Design the lower half of a drone's plug-in battery pack, with its catch. Datum: pack's front face, underside and centreline; y runs back.

- Hull bay: 22.8 wide at the floor, 10.85 high, open at the tail at y 57.6. The pack may stand out 6 mm. The 1 mm floor has a window 18 wide, y 50.9 to 55.4, for the catch.
- Pouch cell on 0.5 mm tape: 20 wide, 7.5 thick, y 12 to 45.5; it needs 0.7 mm to swell. Its protection board, 3.3 high, lies ahead of it from y 8.
- Charge board: 20.2 wide, 0.8 thick, y 1 to 11.7, underside at z 5.15, rear corners notched 1 × 1.1. On it are a blade socket 8 wide at the front and a USB socket 7.5 wide, centred at y 5.9, facing −x.
- A lid, about 1 mm thick and flat over the cell, closes the top for good. Ribs under it keep the charge board down, and one stops the catch's rear end 2 mm up.

Users pull the pack out by hand, without tools, after every flight. 200,000 a year.

An open box in ABS, injection moulded: it welds to a lid of the same plastic and is springy enough for a moulded catch.

The box is 62 long and 22.4 wide with 0.9 mm walls. Its rim at z 9.65 leaves 0.75 mm over the cell. Both sockets' notches are open at the rim, with sides leaning 3°, so the mould needs no side core. Seats hold the board at z 5.15, and stops fill its corner notches.

The catch is a tongue in the floor behind the cell, 17 wide, 0.9 thick and 14.6 long. Its barb is 0.9 deep, with a ramp in front so that the pack clicks home. To free it, the thumb lifts its rear end about 1.6 mm at 2.6 N/mm, or 4 N. The slots beside it end round, against cracks.

A thumb tab hangs from the tongue just outside the hull, and ribs on the tail give the fingers a grip.

The model, in CadQuery:

```python
"""Battery tray."""

import math
import cadquery as cq

RIB_DRAFT = 0.5  # degrees, on the box's walls and ribs
SHUT_OFF = 3  # on edges along which the mould's halves shut on each other
CORNER_R = 0.5  # inside corners of the ABS shells
PLAY = 0.2  # of the sockets in their notches
LEAD_IN = 0.3  # on the charge board's stops
MOUTH_FLARE = 0.5  # lead-in for the pack
ABS_RIB = 1.2
BOARD_T = 0.8
PACK_L = 62
PACK_X = 11.2
PACK_WALL = 0.9
TRAY_H = 9.65
PACK_NOSE = 1
GRIP_RIB_YS, GRIP_RIB_H = (59, 61.5), 1  # on its tail, which stands out of the hull
LATCH_W, LATCH_SLOT, LATCH_ROOT, LATCH_END = 17, 1, 45.5, 60.1
LATCH_CATCH = 55.1
LATCH_RAMP = 3
LATCH_BARB = 0.9
THUMB_L = 1.6
THUMB_H = 3.5
CHARGE_BOARD_Z = 5.15
CHARGE_BOARD_Y = (1, 11.7)
CHARGE_BOARD_NOTCH = (9.1, 10.6)
CHARGE_BOARD_TOP = CHARGE_BOARD_Z + BOARD_T
USB_AT = (-10.8, 5.9)
USB_SIZE = (5, 7.5, 2.6)
PACK_SOCKET = (8, 5, 3.5)


def block(xs, ys, zs, taper):
    """A box between limits, drafted from the first height to the second."""
    width, length, height = abs(xs[1] - xs[0]), abs(ys[1] - ys[0]), zs[1] - zs[0]
    draft = 2 * abs(height) * math.tan(math.radians(taper))
    return (
        cq.Workplane("XY", origin=(sum(xs) / 2, sum(ys) / 2, zs[0]))
        .rect(width, length)
        .workplane(offset=height)
        .rect(width - draft, length - draft)
        .loft(ruled=True)
    )


def prism(points, start, end):
    """A section on the YZ plane, drawn along x from start to end."""
    return cq.Workplane("YZ", origin=(start, 0, 0)).polyline(points).close().extrude(end - start)


def both_sides(points):
    return [*points, *[(-x, y) for x, y in reversed(points)]]


def pack_plan(inset):
    """The pack's plan with its chamfered nose, so far inside its skin."""
    x, nose = PACK_X - inset, PACK_NOSE - inset * (2 - math.sqrt(2))
    return both_sides([(x - nose, inset), (x, inset + nose), (x, PACK_L - inset)])


def pack_body(inset, z0, z1, taper):
    draft = abs(z1 - z0) * math.tan(math.radians(taper))
    return (
        cq.Workplane("XY", origin=(0, 0, z0))
        .polyline(pack_plan(inset))
        .close()
        .workplane(offset=z1 - z0)
        .polyline(pack_plan(inset + draft))
        .close()
        .loft(ruled=True)
    )


def tray_room(wall=PACK_WALL):
    return pack_body(wall, TRAY_H, wall, RIB_DRAFT).edges("not >Z").fillet(CORNER_R)


def socket_notches():
    """For the blade socket in the front wall, and the charge socket in the side wall."""
    sill, half, usb_half = CHARGE_BOARD_TOP - PLAY / 2, (PACK_SOCKET[0] + PLAY) / 2, (USB_SIZE[1] + PLAY) / 2
    front = block((-half, half), (-1, PACK_WALL + 0.5), (sill, TRAY_H), -SHUT_OFF)
    side = block(
        (-PACK_X - 1, PACK_WALL - PACK_X + 0.5),
        (USB_AT[1] - usb_half, USB_AT[1] + usb_half),
        (sill, TRAY_H),
        -SHUT_OFF,
    )
    return front.union(side)


def latch_slot():
    """Frees the latch tongue; the slot ends round, against cracks at the root."""
    start = LATCH_ROOT + LATCH_SLOT / 2 - 0.05
    end = LATCH_END + LATCH_SLOT - 0.1
    inner, outer = LATCH_W / 2, LATCH_W / 2 + LATCH_SLOT
    middle = (inner + outer) / 2
    return (
        cq.Workplane("XY")
        .moveTo(-outer, start)
        .threePointArc((-middle, start - LATCH_SLOT / 2), (-inner, start))
        .lineTo(-inner, LATCH_END)
        .lineTo(inner, LATCH_END)
        .lineTo(inner, start)
        .threePointArc((middle, start - LATCH_SLOT / 2), (outer, start))
        .lineTo(outer, end)
        .lineTo(-outer, end)
        .close()
        .extrude(PACK_WALL + CORNER_R)
    )


def make_battery_tray():
    (notch_x, notch_y), inside, floor = CHARGE_BOARD_NOTCH, PACK_X - PACK_WALL / 2, PACK_WALL - 0.2
    tray = (
        pack_body(0, TRAY_H, 0, RIB_DRAFT)
        .faces("<Z")
        .edges()
        .chamfer(MOUTH_FLARE)
        .cut(tray_room())
        .cut(socket_notches())
    )

    stop_y, stop_top = notch_y + 0.05, CHARGE_BOARD_TOP + 1
    lead_in = prism(
        [(stop_y + LEAD_IN, stop_top), (stop_y - LEAD_IN, stop_top), (stop_y - LEAD_IN, stop_top - 4 * LEAD_IN)],
        -PACK_X,
        PACK_X,
    )
    for side in (1, -1):  # seats and stops for the charge board, and ribs for the fingers
        stop = block((side * (notch_x + 0.2), side * inside), (stop_y, CHARGE_BOARD_Y[1]), (floor, stop_top), RIB_DRAFT)
        tray = tray.union(stop.cut(lead_in))
        tray = tray.union(
            block((side * (notch_x + 0.1), side * inside), (notch_y - 1.2, notch_y + 0.5), (floor, CHARGE_BOARD_Z), RIB_DRAFT)
        )
        tray = tray.union(
            block((side * 7.2, side * (7.2 + ABS_RIB)), (PACK_WALL / 2, CHARGE_BOARD_Y[0] + 0.8), (floor, CHARGE_BOARD_Z), RIB_DRAFT)
        )
        for y in GRIP_RIB_YS:
            tray = tray.union(
                block((side * inside, side * (PACK_X + GRIP_RIB_H)), (y - ABS_RIB + 0.1, y + 0.1), (TRAY_H, PACK_WALL), RIB_DRAFT)
            )

    tray = tray.cut(latch_slot())
    barb = [(LATCH_CATCH - LATCH_RAMP, 0), (LATCH_CATCH - 0.5, -LATCH_BARB), (LATCH_CATCH, -LATCH_BARB), (LATCH_CATCH, 0)]
    tray = tray.union(prism(barb, -LATCH_W / 2, LATCH_W / 2))
    return tray.union(block((-LATCH_W / 2, LATCH_W / 2), (LATCH_END - THUMB_L, LATCH_END), (0, -THUMB_H), 3))


result = make_battery_tray()
```
